- Closes the filler of a drone's 16 L spray tank. It is opened at every refill, often with wet gloves.
- Datum: the neck's end face; heights count up from it.
- Neck: outside thread 120 mm, pitch 3 mm, down to -16.5 mm; a flange lies at -21.5 mm.
- On the neck lie a gasket, a strainer's 1.5 mm rim and a second gasket, 116 mm across. Pressed, the stack is 4.9 mm high.
- A vent valve snaps into a 12 mm hole on the axis and lets air in as the tank empties. Its neck, 5.6 mm long, also holds the eye of a tether, 2 mm thick.
- The tether is a strap 18 mm wide. It lies across the cap's top, and the cap turns under it.
- No leak when the machine tilts; farm chemicals, sun, 0 to 45 °C.
- 3,000 a year.

Polypropylene resists the chemicals and is stiff enough for a 120 mm lid. Left plain it turns brittle in the sun, so the cap takes a black, UV-stabilised grade. The cap is injection moulded with a smooth bore, and the thread is turned in afterwards, which spares a large unscrewing core for 3,000 caps a year.

The skirt is 24 mm deep. With the gaskets pressed it ends at -19.1 mm, 2.4 mm above the neck's flange, so the gaskets always close first. Under the crown, a shallow recess of 1.4 mm centres the upper gasket. Twelve round grips on the skirt suit a wet glove.

The valve's neck of 5.6 mm, less the tether's 2 mm, asks for 3.6 mm of cap. The crown is 2.6 mm, and a 1 mm boss makes up the rest. A rim and three spokes of the same height stiffen the wide crown. Since boss and rim are level, the strap lies flat at whatever angle the cap comes tight.

CAD program (build123d, mm):

```python
"""Filler cap."""

from build123d import *

DRAFT = 1
DOWN = (Align.CENTER, Align.CENTER, Align.MAX)
FILLER_D = 120
FILLER_H = 24
CAP_RIB_H, VALVE_D = 1, 12
TETHER_W = 18
CAP_WALL = 2.6
GASKET_SEAT = 1.4


def screw_cap(neck, depth, grips, raw):
    """z = 0 under the crown."""
    r = neck / 2 + CAP_WALL
    with BuildPart() as cap:
        with BuildSketch(Plane.XY.offset(-depth)):
            Circle(r + 0.4)
            with PolarLocations(r - 0.5, grips):
                Circle(2.4)
        extrude(amount=depth, taper=DRAFT)
        with BuildSketch():
            Circle(r)
        extrude(amount=CAP_WALL, taper=35)
        with BuildSketch(Plane.XY.offset(-depth)):
            Circle(neck / 2 - 1.7)
        extrude(amount=depth, taper=DRAFT, mode=Mode.SUBTRACT)
        if not raw:
            with Locations((0, 0, -GASKET_SEAT)):
                Cylinder(neck / 2, depth, align=DOWN, mode=Mode.SUBTRACT)
    return cap.part


raw = False

with BuildPart() as cap:
    add(screw_cap(FILLER_D, FILLER_H, 12, raw))
    with BuildSketch(Plane.XY.offset(CAP_WALL)):  # rim, three spokes and the valve's boss
        Circle(FILLER_D / 2)
        Circle(FILLER_D / 2 - 9, mode=Mode.SUBTRACT)
        Circle(20)
        with PolarLocations(35, 3, 90):
            Rectangle(40, TETHER_W + 8)
    extrude(amount=CAP_RIB_H)
    Hole(VALVE_D / 2)

result = cap.part
```
